- Job: the upright wall of a telescope mount's pedestal. It carries the turning unit above and encloses its drive.
- Datum: centre of the lower end; angles anticlockwise from above.
- Two steel flanges, Ø497.8 x 15 mm, are welded inside, flush with the ends at heights 0 and 404 mm.
- A curved door, 2 mm thick with 260 mm outer radius, covers -155° to -27° and heights 46 to 369 mm. It hinges at -156.5°. Fitters work through it on brake, switches and plugs, so access should be as wide as the door allows.
- Cabinet cables enter at 177°, near the floor, one at a time; the largest plug is Ø26 mm. A Ø32 mm port is also wanted at 177°, height 242 mm.
- Load: 2.5 kN down, 370 N m of twist in an emergency stop, and 650 N m of tilt when somebody leans on the mount.
- Open dome, dew. Four a year.

The door decides this piece. I open the wall from -155° to -30.5° and from 62 to 353 mm, so the door laps it by 16 mm above and below and by 3.5° on the lock side.

What remains beside the opening is a 235.5° arc, about 1,036 mm long. Treated as an open strip 6 mm thick, it sees 370,000 x 6 / (1,036 x 6³ / 3) = 30 MPa, which mild steel S235 carries easily. Stiffness matters more: on the same footing, a 3 mm wall would twist eight times as much.

The blank is laser-cut flat with its openings, rolled to Ø510 and drawn tight round the flanges before the seam is welded. The 498 mm bore leaves 0.2 mm on their diameter. A Ø44 port at 52 mm height passes the Ø26 plug beside cables already laid. The Ø32 port sits where asked. Paint keeps off the dew.

CAD program (OpenSCAD, mm):

```openscad
// Pedestal shell.

$fn = 360;
eps = 0.1;

PEDESTAL_D = 510;
PEDESTAL_H = 404;
PEDESTAL_T = 6;
FOOT_BORE = 364;
OPENING_FROM = -155;
OPENING_TO = -30.5;
OPENING_Z = 62;
OPENING_H = 291;
PORT_ANGLE = 177;
PORTS = [[44, 52], [32, 242]];  // diameter, height
TOP_D = 520;

// On a round wall: z points outward, y upward.
module radial(angle, r, z) {
    rotate([0, 0, angle])
        translate([r, 0, z])
            rotate([90, 0, 90])
                children();
}

module drilled(d, depth) {
    translate([0, 0, -depth])
        cylinder(d = d, h = depth);
}

module sector(r0, r1, start, end, height) {
    rotate([0, 0, start])
        rotate_extrude(angle = end - start)
            translate([r0, 0])
                square([r1 - r0, height]);
}

difference() {
    cylinder(d = PEDESTAL_D, h = PEDESTAL_H);

    translate([0, 0, -eps])
        cylinder(d = PEDESTAL_D - 2 * PEDESTAL_T, h = PEDESTAL_H + 2 * eps);

    translate([0, 0, OPENING_Z])
        sector(FOOT_BORE / 2, TOP_D / 2, OPENING_FROM, OPENING_TO, OPENING_H);

    for (port = PORTS)
        radial(PORT_ANGLE, PEDESTAL_D / 2 + PEDESTAL_T, port[1])
            drilled(port[0], 3 * PEDESTAL_T);
}
```
